- The moving button of a touch sensor at the back of a toy robot.
- Datum: the inner end of its guide; x runs inward.
- Guide: 7.6 mm bore, from x = −11 to 0. The outer tip should rest at about −16.5.
- Circuit board at x = 12.5, with a switch on the axis: body 4.2 × 3.2 mm, 1.8 mm high, and a 2 mm button 1.2 mm above it. It closes after 0.5 mm and should be pressed no more than 0.9 mm.
- Travel: 3 mm.
- Return spring: 9.3 mm outside, 8.2 mm inside, 11.3 mm long at rest, seated on the board.
- Posts beside the axis leave a radius of 5.3 mm.
- Builders may push a cross axle, 4.75 mm over 1.85 mm ribs, into the outer end.
- Load: 7 N when the robot backs into a wall; the switch bears far less. 100,000 a year.

Seven newtons must not reach the switch. So the inner end is a cup: its floor presses the switch's button, then its rim lands on the board and takes the blow. The rim rests at x = 9.5, 3 mm short of the board. The cup is 2.1 mm deep, which is 1.8 + 1.2 − 0.9, so the button goes down exactly 0.9 mm.

The 6.2 mm bore clears the switch's 5.3 mm diagonal, and a chamfer leads it on. At 7.8 mm outside, the cup passes through the spring.

A 9.6 mm flange, 1.2 mm thick, stops against the guide and seats the spring, within the posts' 5.3 mm radius. Outward of it a 7.4 mm shank slides in the guide with 0.2 mm of play. A cross hole 16 mm deep takes the builder's axle. Between flange and cup the stem thins to 3.6 mm, which avoids a thick lump.

Acetal slides dry in the guide. The part is injection moulded lying in the parting, with one slide for the cross hole and one for the cup.

The part in CadQuery (millimetres):

```python
"""Plunger. The cup's floor presses the switch, and its rim then lands on the board and takes the blow. The inner end is toward +X; the brief's datum, the inner end of the guide, lies at x = -20 here."""

import cadquery as cq
from math import radians, tan

PITCH = 8
CROSS_D, CROSS_RIB = 4.7, 1.8
DRAFT = 0.6
SMALL_BOARD_T = 1.0
UPRIGHT_SOCKET_L = 17
SENSOR_WALL = 1.5
SENSOR_REAR = 12
PLUNGER_D = 7.4
PLUNGER_TIP = -36.5
GUIDE_END = -20
PLUNGER_TRAVEL = 3
SENSOR_SWITCH = (4.2, 3.2, 1.8)
BUTTON_TRAVEL = 1.2
BUTTON_PRESSED = 0.9
CUP_D = 7.8
CUP_BORE = 6.2
CUP_LEAD = 0.4
STEM_D = 3.6
SENSOR_BOARD_X = SENSOR_REAR - SENSOR_WALL - UPRIGHT_SOCKET_L - SMALL_BOARD_T
CUP_DEPTH, CUP_RIM = SENSOR_SWITCH[2] + BUTTON_TRAVEL - BUTTON_PRESSED, SENSOR_BOARD_X - PLUNGER_TRAVEL
FLANGE_D = 9.6
FLANGE_T = 1.2


def post(diameter, start, end, angle=DRAFT):
    """A round post or hole along X that has its diameter at start, and widens toward end."""
    length = abs(end - start)
    cone = cq.Solid.makeCone(diameter / 2, diameter / 2 + length * tan(radians(angle)), length,
                             cq.Vector(start, 0, 0), cq.Vector(end - start, 0, 0))
    return cq.Workplane(obj=cone)


def plunger_socket():
    """A cross hole: tight at its inner end, opening toward the plunger's tip."""
    length = 2 * PITCH
    opening = 2 * length * tan(radians(DRAFT))
    width, rib = 2 * (CROSS_D + opening), CROSS_RIB + opening
    mouth = cq.Workplane("YZ", origin=(PLUNGER_TIP, 0, 0))
    ribs = mouth.rect(width, rib).extrude(length, taper=DRAFT).union(
        mouth.rect(rib, width).extrude(length, taper=DRAFT))
    return ribs.intersect(post(CROSS_D, PLUNGER_TIP + length, PLUNGER_TIP))


def plunger_cup():
    """Its chamfered mouth finds the switch from 0.8 aside."""
    return post(CUP_BORE - 0.05, CUP_RIM - CUP_DEPTH, CUP_RIM).union(
        post(CUP_BORE - 0.2, CUP_RIM - CUP_LEAD - 0.1, CUP_RIM, 45))


floor, flange, taper = CUP_RIM - CUP_DEPTH, GUIDE_END + FLANGE_T, (CUP_D - STEM_D) / 2

result = (
    cq.Workplane("XY")
    .polyline([
        (CUP_RIM, 0), (CUP_RIM, CUP_D / 2), (floor - 0.4, CUP_D / 2), (floor - 0.4 - taper, STEM_D / 2),
        (flange + 0.6 + taper, STEM_D / 2), (flange + 0.6, CUP_D / 2), (flange, CUP_D / 2), (flange, FLANGE_D / 2),
        (GUIDE_END, FLANGE_D / 2), (GUIDE_END, PLUNGER_D / 2), (PLUNGER_TIP, PLUNGER_D / 2), (PLUNGER_TIP, 0),
    ])
    .close()
    .revolve(360, (0, 0, 0), (1, 0, 0))
    .faces("<X").edges().fillet(1)
    .cut(plunger_socket())
    .cut(plunger_cup())
)
```
